The job is the cylinder body of a double-piston air actuator, 5,000 a year. Heights are from its mounting face, and the pinion's axis is the centre.

Two pistons slide apart in an 83 mm bore at height 56. Their outer faces reach 80.5 mm from the centre at most. The pinion enters from below. Its lower bearing and seal run in a 40 mm bore. The upper bush is 23 mm outside and 11.5 mm long, with a 30 x 1.5 mm flange at 96.5, and an O-ring and washer go in above it from the top face at 112.

Below, four M8 bolts on a 70 mm circle, at 45° to the bore, hold it to a valve. Two M8 stop screws enter from the front at height 87, 15 mm either side of centre, and take 9.2 kN each. A cap closes each end, held by four M6 screws centred on the bore, 74 mm apart in height and 66 mm across. On the front are two G1/4 ports, 24 mm apart: one feeds the middle chamber, the other both ends. Four M5 holes there let a NAMUR valve be mounted: 16 mm above the ports' line at the left port and at the centre, and 16 mm below it at the centre and at the right port. Switches need four M5 holes on top, 80 x 30 mm.

Air is at 8 bar, and the room is damp.

The outline, the cylinder and the air gallery all run lengthwise, so one extruded section of 6063-T6 does most of the work. It is sawn, bored, honed and hard anodised for wear and damp. The section's outer wall is 4.5 mm at its thinnest: 0.8 x 41.5 / 4.5 = 7.4 MPa at 8 bar.

The length is 163 mm, which leaves 1 mm beyond each piston's furthest point. A 4 mm gallery runs the whole length next to the bore. One port drops into it and so feeds both ends without outside pipes. The other is drilled straight into the bore between the pistons.

The pinion's bores are cut from below in line: 40, 32, then 23 mm. Both ends of the cylinder, and the pinion's bores at bottom and top, have 30° lead-ins for the O-rings.

The stop screws pass through thick metal beside the bore, with about 17 mm of thread each. A shallow pocket under each lock nut takes an O-ring. The front stands out to 57 mm as a flat face for the ports.

The part in CadQuery (millimetres):

```python
"""Housing."""

from math import cos, pi, radians, tan
import cadquery as cq

SIDES = (1, -1)
LEAD_IN, LEAD_ANGLE = 0.8, 30  # at each mouth that an O-ring enters
F07_PCD = 70
BOLTS = [(F07_PCD / 2 * cos(pi / 4) * a, F07_PCD / 2 * cos(pi / 4) * b) for a in SIDES for b in SIDES]
HOUSING_L, HOUSING_H, HALF_W, PORT_Z = 163, 112, 46, 57
FOOT_Z, FOOT_Y, PORT_FACE_Y, SHOULDER_Y, BACK_Z = 33, 11.5, 56.5, 100.5, 41
CROWN_Z, BELLY_W = 25, 40
BORE_D, BORE_Y = 83, 56
GALLERY_D, GALLERY_Y, GALLERY_Z = 4, 31, 40
PORT_X, PORT_Y, PORT_D, PORT_PITCH, PORT_THREAD, PORT_DEPTH = 12, 35, 13.157, 1.337, 9.8, 12  # NAMUR, G1/4
NAMUR_HOLES = [(-PORT_X, PORT_Y + 16), (0, PORT_Y + 16), (0, PORT_Y - 16), (PORT_X, PORT_Y - 16)]
AIRWAY_D, AIRWAYS = 4, [(-PORT_X, PORT_Y + 3.5, 35), (PORT_X, PORT_Y - 3.5, GALLERY_Z - 1)]  # x, y, floor
BRACKET_HOLES = [(40 * a, 15 * b) for a in SIDES for b in SIDES]  # VDI/VDE 3845, 80 x 30
STOP_X = 15
STOP_Y = 87
STOP_RING_D, STOP_RING_DEPTH = 10.4, 1.1  # the nut crushes the O-ring until it fills this pocket and the screw's thread
CAP_SCREWS = [(BORE_Y + 37 * a, 33 * b) for a in SIDES for b in SIDES]
M5_DEPTH, M6_DEPTH, M8_DEPTH = 11, 18, 17.5
LOWER_BORE, SPOT_D, SPOT_Y = 40, 32, 98
UPPER_BUSH = (20, 23, 11.5)
UPPER_BORE = UPPER_BUSH[1]


def across(y):
    """A workplane at height y, square to the pinion's axis and facing down, with x and z as its axes."""
    return cq.Workplane("XZ", origin=(0, y, 0))


def drill(d, depth, angle=140):
    """The room that a drill leaves below z = 0."""
    tip = -depth - d / 2 / tan(radians(angle / 2))
    return (
        cq.Workplane("XZ")
        .polyline([(0, 0), (0, tip), (d / 2, -depth), (d / 2, 0)])
        .close()
        .revolve(360, (0, 0, 0), (0, 1, 0))
    )


def tapped(d, pitch, thread, depth):
    return drill(d - pitch, depth).union(cq.Workplane("XY").circle(d / 2).extrude(-thread))


def lead_in(bore):
    depth = LEAD_IN / tan(radians(LEAD_ANGLE))
    return (
        cq.Workplane("XZ")
        .polyline([(0, 0), (0, -depth), (bore / 2, -depth), (bore / 2 + LEAD_IN, 0)])
        .close()
        .revolve(360, (0, 0, 0), (0, 1, 0))
    )


def placed(tool, points):
    """The tool at each point of a workplane, pointing into it."""
    return points.eachpoint(lambda loc: tool.val().moved(loc), True)


def mirrored(points):
    """The outline that these points and their images in the first axis make."""
    return points + [(u, -v) for u, v in reversed(points) if v]


def housing_outline():
    """The outside of the extrusion, as y and z."""
    crown = mirrored([(SHOULDER_Y, -CROWN_Z - 4), (HOUSING_H, -CROWN_Z)])
    front = [(SHOULDER_Y, HALF_W), (PORT_FACE_Y + 4, HALF_W), (PORT_FACE_Y, PORT_Z), (FOOT_Y, PORT_Z)]
    foot = mirrored([(FOOT_Y, FOOT_Z + 3), (0, FOOT_Z)])
    low, high = BORE_Y - BELLY_W / 2, BORE_Y + BELLY_W / 2
    back = [(FOOT_Y, -BACK_Z), (low - 6, -BACK_Z), (low, -HALF_W), (high, -HALF_W), (high + 6, -BACK_Z), (SHOULDER_Y, -BACK_Z)]
    return crown + front + foot + back


housing = (
    cq.Workplane("YZ", origin=(-HOUSING_L / 2, 0, 0))
    .polyline(housing_outline())
    .close()
    .extrude(HOUSING_L)
    .edges("|X")
    .fillet(2)
)
for d, y, z in [(BORE_D, BORE_Y, 0), (GALLERY_D, GALLERY_Y, GALLERY_Z)]:
    housing = housing.cut(
        cq.Workplane("YZ", origin=(-HOUSING_L / 2, y, z)).circle(d / 2).extrude(HOUSING_L)
    )

for s in SIDES:
    end = cq.Plane(origin=(s * HOUSING_L / 2, 0, 0), xDir=(0, 1, 0), normal=(s, 0, 0))
    housing = housing.cut(placed(lead_in(BORE_D), cq.Workplane(end).pushPoints([(BORE_Y, 0)])))
    housing = housing.cut(
        placed(tapped(6, 1, M6_DEPTH - 2, M6_DEPTH), cq.Workplane(end).pushPoints(CAP_SCREWS))
    )

for d, depth in [(LOWER_BORE, BORE_Y), (SPOT_D, SPOT_Y), (UPPER_BORE, HOUSING_H)]:
    housing = housing.cut(across(0).circle(d / 2).extrude(-depth))
housing = housing.cut(placed(lead_in(LOWER_BORE), across(0).pushPoints([(0, 0)])))
housing = housing.cut(placed(tapped(8, 1.25, M8_DEPTH - 2, M8_DEPTH), across(0).pushPoints(BOLTS)))

top = cq.Plane(origin=(0, HOUSING_H, 0), xDir=(1, 0, 0), normal=(0, 1, 0))
m5 = tapped(5, 0.8, M5_DEPTH - 2, M5_DEPTH)
housing = housing.cut(placed(lead_in(UPPER_BORE), cq.Workplane(top).pushPoints([(0, 0)])))
housing = housing.cut(placed(m5, cq.Workplane(top).pushPoints(BRACKET_HOLES)))

port_face = cq.Workplane("XY", origin=(0, 0, PORT_Z))
housing = housing.cut(placed(m5, port_face.pushPoints(NAMUR_HOLES)))
housing = (
    housing.copyWorkplane(port_face)
    .pushPoints([(-PORT_X, PORT_Y), (PORT_X, PORT_Y)])
    .hole(PORT_D, PORT_THREAD)
    .pushPoints([(-PORT_X, PORT_Y), (PORT_X, PORT_Y)])
    .hole(PORT_D - PORT_PITCH, PORT_DEPTH)
)
for x, y, floor in AIRWAYS:
    housing = housing.cut(placed(drill(AIRWAY_D, PORT_Z - floor), port_face.pushPoints([(x, y)])))

housing = (
    housing.copyWorkplane(cq.Workplane("XY", origin=(0, 0, HALF_W)))
    .pushPoints([(-STOP_X, STOP_Y), (STOP_X, STOP_Y)])
    .cboreHole(8, STOP_RING_D, STOP_RING_DEPTH, HALF_W)
)

result = housing
```
